- A small pinion in a servo's gear train, turning freely on a fixed, hardened 1.2 mm pin at up to 4,800 rpm.
- Heights run up from its own underside. A fixed boss lies 0.05 mm below; the next gear on the pin starts at 2.05 mm.
- From 0 to 0.6 mm it carries a brass wheel, 9.9 mm across with a 2.6 mm round hole, which brings in 0.008 N m at stall.
- It drives a brass wheel with 32 teeth, module 0.3, 20 degrees, profile shift -0.5, on an axis 6.0 mm away, between heights 0.95 and 1.65 mm.
- Ratio to that wheel: 4 to 1.
- Grease, no water. Yearly need: 100,000.

At 4 to 1 the pinion has 8 teeth, each working four times as often as a tooth of the wheel it drives. That calls for a hard surface, so it is 16MnCr5, case-hardened.

A shift of +0.5 limits the undercut and leaves 0.37 mm between the roots and the bore. The bore is 1.22 mm, a running fit on the pin.

The brass wheel is a separate piece, because a hob cutting next to a 9.9 mm disc would run into it. The pinion is therefore hobbed from end to end, and its teeth are turned down at the lower end to 2.63 mm over 0.6 mm. These stubs press into the 2.6 mm hole, and the full teeth above, 3.22 mm across, form the shoulder. The seat is ground after hardening so that the press stays true.

A length of 2.0 mm leaves 0.05 mm to the next gear.

The part in CadQuery (millimetres):

```python
"""First pinion."""

from math import acos, atan2, cos, hypot, pi, radians, sin, tan
import cadquery as cq

FIT = 0.05
FIRST_WHEEL_Z, FIRST_FACE = 0.2, 0.6
SECOND_MODULE, SECOND_ANGLE, SECOND_SHIFT = 0.3, 20, 0.5
SECOND_PINION, SECOND_PINION_D = 8, 3.22
THIRD_WHEEL_Z = 2.25
BACKLASH, DEDENDUM, HOB_TIP_R = 0.05, 1.25, 0.3  # in modules; the backlash comes off each gear
PIN_D = 1.2
RUN = 0.02
PRESS = 0.03
PIN_BORE = PIN_D + RUN
BREAK = 0.1  # chamfer on turned edges
FIRST_SEAT = 2.6
FIRST_PINION_L = THIRD_WHEEL_Z - FIRST_WHEEL_Z - FIT


def polar(r, angle):
    return r * cos(angle), r * sin(angle)


def toothed(module, angle, teeth, shift, tip_d):
    """The outline of a hobbed involute gear, with a tooth on +X."""
    alpha, pitch = radians(angle), 2 * pi / teeth
    radius, corner = module * teeth / 2, module * HOB_TIP_R
    base = radius * cos(alpha)
    # The centre of the hob's corner: under the pitch circle, and beside the middle of the gap
    depth = module * (DEDENDUM - shift) - corner
    aside = module * (pi / 4 + BACKLASH / 2 - DEDENDUM * tan(alpha)) - corner * (1 - sin(alpha)) / cos(alpha)
    root, flank, parts = [], [], (0, 0.25, 0.5, 0.75, 1)
    for part in parts:
        slope = part * (pi / 2 - alpha)
        x, y = depth * tan(slope) + corner * sin(slope), radius - depth - corner * cos(slope)
        root.append((hypot(x, y), pitch / 2 - atan2(x, y) + (depth * tan(slope) - aside) / radius))
    at_base = (pi / 2 + 2 * shift * tan(alpha) - BACKLASH) / teeth + tan(alpha) - alpha
    first, last = (tan(acos(base / r)) for r in (root[-1][0], tip_d / 2))
    for part in parts[1:]:
        roll = first + part * (last - first)
        flank.append((base * hypot(1, roll), at_base - roll + atan2(roll, 1)))
    profile, root_r, tip_r = root + flank, root[0][0], flank[-1][0]
    # One tooth and the gap after it, as the ends and middles of successive arcs
    tooth = [(r, -half) for r, half in profile] + [(tip_r, 0)] + profile[::-1] + [(root_r, pitch / 2)]
    points = [polar(r, a + k * pitch) for k in range(teeth) for r, a in tooth]
    outline = cq.Workplane("XY").moveTo(*points[0])
    for middle, end in zip(points[1::2], points[2::2] + points[:1]):
        outline = outline.threePointArc(middle, end)
    return outline.close()


length = FIRST_PINION_L
seat_l = FIRST_FACE
bore_d = PIN_BORE
seat_r, tip_r = (FIRST_SEAT + PRESS) / 2, SECOND_PINION_D / 2

blank = (
    cq.Workplane("XZ")
    .polyline([
        (bore_d / 2, BREAK),
        (bore_d / 2 + BREAK, 0),
        (seat_r - BREAK, 0),
        (seat_r, BREAK),
        (seat_r, seat_l),
        (tip_r, seat_l),
        (tip_r, length),
        (bore_d / 2, length),
    ])
    .close()
    .revolve(360, (0, 0, 0), (0, 1, 0))
)
teeth = toothed(
    SECOND_MODULE, SECOND_ANGLE, SECOND_PINION, SECOND_SHIFT, SECOND_PINION_D + BREAK / 5
).extrude(length)

result = blank.intersect(teeth)
```
